The main housing of a rewireable 10 A, 250 V IEC 60320 C14 cable plug has a keyed recess, 24.25 x 16.3 mm and 17 deep, and carries all other parts. Taking millimetres back from the mouth and up from the cover joint (cover inside at 7.5 up), it meets: the recess axis, 1 down; upright 4 x 2 blades with 4.6 roots, line and neutral 7 off centre and 1 up, earth central and 3 down; their terminals, 29.3 back, 8.85 out, underside 3 down, and for earth 34.3 back, 1.55 out toward neutral, 0.9 up, under 6.2 wide washers that mustn't turn; an M2.5 cover screw 27.3 back; two 2.5 mm clamp-bar screws 13.2 apart, 50.5 back, for 5.5 to 8 mm sheaths; and a cord guard's 10.4 neck, 3.4 long, ending 59 back. Loads are 50 N per blade, 60 N on the cord and 0.5 N·m per terminal; 500,000 are needed yearly, in V-0 class.

Everything hangs on this part, so shroud, contact wall and one grip shell are a single PA6 V0 moulding. One slide forms the recess and blade slots, a small one the guard's hole, and all ribs open toward the cover.

The contact wall is 3 mm thick. Its slots are 1.9 x 4.2 mm, so the 2 mm blades and their 4.6 mm roots press in. Ribs 0.1 mm under the terminals take the screwdriver's push. Fences rise to 0.2 mm below the cover; they part the poles and, with the side walls, stop the washers turning.

Two concave saddle ribs, 3 mm apart, carry the sheath between the clamp bosses. Their 2.05 mm pilots let the screws form their own thread. The guard's hole is closed all round, so a sideways pull on the cord stays in this part. A lip 0.7 mm thick and 3.4 high locates the cover and lengthens the creepage path; two gaps in it key the cover lengthwise.

The part in build123d (millimetres):

```python
"""Body."""

from math import radians, tan
from build123d import *

WALL, INSIDE_R, ROOT_R = 1.5, 0.8, 0.4
DRAFT, RIB_DRAFT = 1, 0.5
PLAY = 0.1
GAP = 0.2
RECESS_W, RECESS_H, RECESS_DEPTH = 24.25, 16.3, 17  # width and height at half depth
RECESS_KEY, RECESS_R, LEAD_IN = 4.9, 1, 0.4
BLADE_T = 2
POLE_PITCH, EARTH_OFFSET = 14, 4
SHROUD_W, SHROUD_L, SHROUD_FLAT, SHROUD_R, MOUTH_R = 28, 18.7, 15.4, 2.5, 0.3
SHROUD_H, CONTACT_WALL, LABEL_DEPTH = 20, 3, 0.3
RAMP_X, STEP_L, STEP_ANGLE = -18.4, 1.2, 22
LABEL_X, LABEL_L, LABEL_W = -9, 11, 14
GRIP_W, GRIP_FLAT, ROUND_X, REAR_X, GRIP_R, REAR_R = 27.2, 18.3, -48, -59, 2, 1
HALF_H = 9  # each shell, from its flat to the rim
GROOVES, GROOVE_X, GROOVE_PITCH = 5, -40.6, 3.1
GROOVE_L, GROOVE_W, GROOVE_SLOPE, GROOVE_SIDE, GROOVE_R = 15.5, 1.8, 0.8, 0.25, 0.3
GROOVE_DEPTH = 0.5
LIP_T = 0.7
LIP_H = 3.4
KEY_X = -44
KEY_L = 3
EYE_X = -55.7
WASHER_L = 5.8
SCREW_X = -27.3
COUNTERBORE_D = 5.6
COUNTERBORE_DEPTH, SCREW_HOLE, SCREW_BOSS_D, SCREW_BOSS_H = 2.3, 2.9, 7.8, 3.4
NUT_BOSS_D = 7.8
ROOT_W = 4.6
ROOT_BITE = 0.2
SLOT_FIT = 0.1
BEND_R = 1.6
RELIEF = 1.6
POLE_FOLD = 0.4
POLE_NECK = (-CONTACT_WALL - RELIEF, -7.6)
EARTH_FOLD = ROOT_W / 2
PAD = 6.2  # a tail's square end, and the width of the washer over it: a core of 1.5 mm2 lies straight beside the screw
POLE_OUT, EARTH_OUT = 1.85, 1.55  # from a blade's middle plane to its screw
RIB_T, FENCE_Y, FENCE_END = 1, 5.2, -39.5
SEAT_PITCH = 4.8
STOP_T = 1.2
CLAMP_X, CLAMP_PITCH, CLAMP_BOSS_D, PILOT_D, PILOT_DEPTH = -50.5, 13.2, 5.2, 2.05, 8
SADDLE_PITCH, SADDLE_DEPTH, SADDLE_EDGE, SADDLE_R = 3, 3.2, 1.5, 5
GUARD_ROOT_D = 10.4
LEAN, RIB_LEAN = tan(radians(DRAFT)), tan(radians(RIB_DRAFT))
FLOOR = WALL - HALF_H
AXIS_Z = HALF_H - SHROUD_H / 2
POLE_Z, EARTH_Z = AXIS_Z + EARTH_OFFSET / 2, AXIS_Z - EARTH_OFFSET / 2
WALL_X = -RECESS_DEPTH - CONTACT_WALL
POLE_PAD_X = POLE_NECK[1] - RELIEF - PAD / 2
EARTH_PAD_X = SCREW_X + RECESS_DEPTH - NUT_BOSS_D / 2 - GAP - WASHER_L / 2
LANE_IN = BLADE_T / 2 + BEND_R  # from a blade's middle plane to the end of its fold
POLE_PAD_Y = POLE_PITCH / 2 + POLE_OUT
POLE_SEAT = POLE_Z - POLE_FOLD - BEND_R - BLADE_T
EARTH_SEAT = EARTH_Z + EARTH_FOLD + BEND_R
POLE_PADS = [(POLE_PAD_X - RECESS_DEPTH, side * POLE_PAD_Y, POLE_SEAT + BLADE_T) for side in (1, -1)]
EARTH_PAD = (EARTH_PAD_X - RECESS_DEPTH, -EARTH_OUT, EARTH_SEAT + BLADE_T)
CLAMP_BOSSES = [(CLAMP_X, side * CLAMP_PITCH / 2) for side in (1, -1)]


def leaning(x, lean):
    """The plane across the plug at x, which leans toward the mouth as it rises."""
    return Plane((x, 0, 0), z_dir=(1, 0, -lean))


def rounded(corners):
    """A flat face through corners (x, y, radius)."""
    with BuildSketch() as shape:
        with BuildLine():
            FilletPolyline([c[:2] for c in corners], radius=[c[2] for c in corners], close=True)
        make_face()
    return shape.sketch


def half_grip(inset, front):
    """A solid half of the grip from its rear to x = front, inset from the outside."""
    side, depth = GRIP_W / 2 - inset, HALF_H - inset
    flat = GRIP_FLAT / 2 - inset * tan(radians(45 / 2))
    knee = (flat + depth - side) / (1 - LEAN)
    with BuildPart() as half:
        with BuildSketch(Plane.YZ.offset(ROUND_X)):
            add(rounded([(0, 0, 0), (0, -depth, 0), (flat, -depth, 0), (side - knee * LEAN, -knee, GRIP_R - inset / 2), (side, 0, 0)]))
        revolve(axis=Axis((ROUND_X, 0, 0), (0, 0, 1)), revolution_arc=180)
        extrude(half.faces().filter_by(Plane.YZ), amount=front - ROUND_X)
        split(bisect_by=leaning(REAR_X + inset, -LEAN))
        rear = half.faces().filter_by(GeomType.PLANE).sort_by(Axis.X)[0]
        fillet(rear.edges().sort_by(Axis.Z)[:-1], INSIDE_R if inset else REAR_R)
    return half.part


def rim_plan(inset, rear, front):
    """The grip's outline at the rim, inset from the outside, between two values of x."""
    with BuildSketch() as plan:
        with Locations((ROUND_X / 2, 0)):
            SlotCenterToCenter(-ROUND_X, GRIP_W - 2 * inset)
        with Locations((front, 0)):
            Rectangle(front - rear, GRIP_W, align=(Align.MAX, Align.CENTER), mode=Mode.INTERSECT)
    return plan.sketch


def rim_band(height, play=0, draft=RIB_DRAFT):
    """The band along the rim's inside where the body's lip lies in the cover; a gap on each side keys them lengthwise."""
    inset = WALL - LIP_T - play
    with BuildPart() as band:
        extrude(rim_plan(inset, REAR_X + inset, -RECESS_DEPTH), amount=height, taper=draft)
        extrude(rim_plan(WALL + play, EYE_X, WALL_X), amount=height, taper=-RIB_DRAFT, mode=Mode.SUBTRACT)
        with BuildSketch():
            with Locations((KEY_X, 0)):
                Rectangle(KEY_L - 2 * play, GRIP_W)
        extrude(amount=height, taper=-draft, mode=Mode.SUBTRACT)
    return band.part


def grip_grooves():
    """What the finger grooves take out of a shell's flat."""
    with BuildPart() as groove:
        with BuildSketch(Plane.XY.offset(-HALF_H)):
            RectangleRounded(GROOVE_W, GROOVE_L, GROOVE_R)
        with BuildSketch(Plane.XY.offset(GROOVE_DEPTH - HALF_H)):
            with Locations(((GROOVE_SLOPE - GROOVE_SIDE) / 2, 0)):
                RectangleRounded(GROOVE_W - GROOVE_SLOPE - GROOVE_SIDE, GROOVE_L - 2 * GROOVE_SIDE, GROOVE_R / 2)
        loft(ruled=True)
    return [Pos(GROOVE_X) * place * groove.part for place in GridLocations(GROOVE_PITCH, 0, GROOVES, 1).local_locations]


def guard_seat(relief=0):
    """The hole through the rear wall that takes the guard's neck."""
    with BuildPart() as seat:
        with BuildSketch(Plane.YZ.offset(EYE_X + PLAY)):
            Circle(GUARD_ROOT_D / 2 + relief)
        extrude(amount=REAR_X - EYE_X - WALL, taper=-RIB_DRAFT)
    return seat.part


def body_outside():
    """The body before it is hollowed. Shroud and grip shell are one piece, without a seam."""
    top, side = HALF_H - SHROUD_H, SHROUD_W / 2
    knee = (SHROUD_FLAT / 2 - top - side) / (1 - LEAN)
    with BuildPart() as outside:
        with BuildSketch(Plane.YZ.offset(STEP_L - SHROUD_L)):
            add(rounded([(0, top, 0), (SHROUD_FLAT / 2, top, SHROUD_R), (side - knee * LEAN, -knee, SHROUD_R),
                         (side, 0, 0), (side - HALF_H * LEAN, HALF_H, SHROUD_R), (0, HALF_H, 0)]))
            mirror(about=Plane.YZ)
        extrude(amount=SHROUD_L - STEP_L)
        fillet(outside.faces().sort_by(Axis.X)[-1].edges(), MOUTH_R)
        # step down to the grip, and ramp down to its flat
        extrude(outside.faces().sort_by(Axis.X)[0], amount=2 * STEP_L, taper=STEP_ANGLE)
        split(bisect_by=leaning(-SHROUD_L, RIB_LEAN))
        split(bisect_by=Plane((RAMP_X, 0, -HALF_H), z_dir=(1, 0, 1)))
        add(half_grip(0, -RECESS_DEPTH))
        add(grip_grooves(), mode=Mode.SUBTRACT)
        # label panel
        with BuildSketch(Plane.XY.offset(top)):
            with Locations((LABEL_X, 0)):
                Rectangle(LABEL_L, LABEL_W)
        extrude(amount=LABEL_DEPTH, taper=45, mode=Mode.SUBTRACT)
        # counterbore for the cover screw
        with BuildSketch(Plane.XY.offset(-HALF_H)):
            with Locations((SCREW_X, 0)):
                Circle(COUNTERBORE_D / 2)
        extrude(amount=COUNTERBORE_DEPTH, taper=DRAFT, mode=Mode.SUBTRACT)
    return outside.part


def mating_room():
    """The IEC 60320 C14 recess with its two keying corners, and the slots that the blades' roots are pressed into."""
    grow = RECESS_DEPTH * RIB_LEAN
    with BuildPart() as room:
        with BuildSketch(Plane.YZ.offset(-RECESS_DEPTH)) as section:
            with Locations((0, AXIS_Z)):
                Rectangle(RECESS_W - grow, RECESS_H - grow)
            chamfer(section.vertices().group_by(Axis.Y)[0], RECESS_KEY)
            fillet(section.vertices(), RECESS_R)
        extrude(amount=RECESS_DEPTH, taper=-RIB_DRAFT)
        fillet(room.faces().sort_by(Axis.X)[0].edges(), ROOT_R)
        with BuildSketch(Plane.YZ.offset(-RECESS_DEPTH)):
            with Locations((POLE_PITCH / 2, POLE_Z), (-POLE_PITCH / 2, POLE_Z), (0, EARTH_Z)):
                Rectangle(BLADE_T - SLOT_FIT, ROOT_W - 2 * ROOT_BITE)
        extrude(amount=-CONTACT_WALL - PLAY)
    return room.part


def fences():
    """Plan of the walls between the poles. The line's fence steps in beside the earth terminal, so that each washer rises between two walls."""
    step_x, step_y = EARTH_PAD[0] + WASHER_L / 2, FENCE_Y - 2 * EARTH_OUT
    with BuildSketch() as plan:
        for end, y in ((FENCE_END, -FENCE_Y), (step_x - RIB_T, FENCE_Y)):
            with Locations((end, y)):
                Rectangle(WALL_X + RIB_T - end, RIB_T, align=(Align.MIN, Align.CENTER))
        with Locations(((step_x + FENCE_END) / 2, FENCE_Y + RIB_T / 2)):
            Rectangle(step_x - FENCE_END, FENCE_Y - step_y + RIB_T, align=(Align.CENTER, Align.MAX))
            Rectangle(step_x - FENCE_END - 2 * RIB_T, FENCE_Y - step_y, align=(Align.CENTER, Align.MAX), mode=Mode.SUBTRACT)
        fillet([v for v in plan.vertices() if FENCE_END + GAP < v.X < WALL_X and step_y < v.Y < FENCE_Y], ROOT_R)  # inside corners
    return plan.sketch


outside, floor = body_outside(), Plane.XY.offset(FLOOR)
behind_wall, before_eye = leaning(WALL_X, RIB_LEAN), leaning(EYE_X, -RIB_LEAN)
under_cover = Rot(X=180) * half_grip(WALL + GAP, -RECESS_DEPTH)
with BuildPart() as room:
    add(half_grip(WALL, -RECESS_DEPTH))
    split(bisect_by=behind_wall, keep=Keep.BOTTOM)
    split(bisect_by=before_eye)
with BuildPart() as contact_wall:  # its upper half stands inside the cover
    add(under_cover)
    split(bisect_by=behind_wall)
with BuildPart() as eye:  # closed round the guard, so that a pull to the side doesn't lift the cover
    add(under_cover)
    split(bisect_by=before_eye, keep=Keep.BOTTOM)
with BuildPart() as body:
    add(outside)
    add(room, mode=Mode.SUBTRACT)
    # saddle: two concave ribs under the cord
    with BuildSketch(floor):
        with Locations((CLAMP_X, 0)), GridLocations(SADDLE_PITCH, 0, 2, 1):
            Rectangle(RIB_T, CLAMP_PITCH)
    extrude(amount=-SADDLE_EDGE - FLOOR, taper=RIB_DRAFT)
    with Locations((CLAMP_X, 0, SADDLE_R - SADDLE_DEPTH)):
        Cylinder(SADDLE_R, CLAMP_BOSS_D, rotation=(0, 90, 0), mode=Mode.SUBTRACT)
    # bosses for the clamp screws
    with BuildSketch(floor):
        with Locations(CLAMP_BOSSES):
            Circle(CLAMP_BOSS_D / 2)
    extrude(amount=-FLOOR, taper=RIB_DRAFT)
    with BuildSketch():
        with Locations(CLAMP_BOSSES):
            Circle(PILOT_D / 2)
    extrude(amount=-PILOT_DEPTH, taper=RIB_DRAFT, mode=Mode.SUBTRACT)
    # boss under the head of the cover screw
    with BuildSketch(floor):
        with Locations((SCREW_X, 0)):
            Circle(SCREW_BOSS_D / 2)
    extrude(amount=SCREW_BOSS_H - WALL, taper=DRAFT)
    with Locations((SCREW_X, 0)):
        Hole(SCREW_HOLE / 2)
    # ribs that brace the fences; the front two seat line and neutral, with room between them for the screw's tip
    with BuildSketch(floor):
        for x in (POLE_PADS[0][0] + SEAT_PITCH / 2, POLE_PADS[0][0] - SEAT_PITCH / 2, FENCE_END + RIB_T / 2):
            with Locations((x, POLE_PAD_Y), (x, -POLE_PAD_Y)):
                Rectangle(RIB_T, 2 * (POLE_PAD_Y - FENCE_Y))
    extrude(amount=POLE_SEAT - PLAY - FLOOR, taper=RIB_DRAFT)
    # seats under both edges of the earth terminal, clear of the blade's way in
    with BuildSketch(floor):
        with Locations(EARTH_PAD[:2]), GridLocations(SEAT_PITCH, 0, 2, 1):
            Rectangle(RIB_T, 2 * (FENCE_Y - EARTH_OUT))
        with Locations((EARTH_PAD[0], -LANE_IN)):
            Rectangle(2 * PAD, LANE_IN + BLADE_T / 2 + PLAY, align=(Align.CENTER, Align.MIN), mode=Mode.SUBTRACT)
    extrude(amount=EARTH_SEAT - PLAY - FLOOR, taper=RIB_DRAFT)
    # fences up to the cover, and a cheek outside line and neutral that stops the fold and screens the front seam
    with BuildSketch(floor):
        add(fences())
        with Locations((WALL_X, 0)), GridLocations(0, POLE_PITCH + BLADE_T + STOP_T, 1, 2):
            Rectangle(2 * RELIEF, STOP_T)
    extrude(amount=-2 * FLOOR, taper=RIB_DRAFT)
    add(outside + under_cover, mode=Mode.INTERSECT)
    add([contact_wall.part, eye.part])
    # lip that locates the cover and lengthens the creepage path
    add(rim_band(LIP_H))
    add([mating_room(), guard_seat()], mode=Mode.SUBTRACT)
    chamfer(body.faces().sort_by(Axis.X)[-1].inner_wires()[0].edges(), LEAD_IN)

result = body.part
```
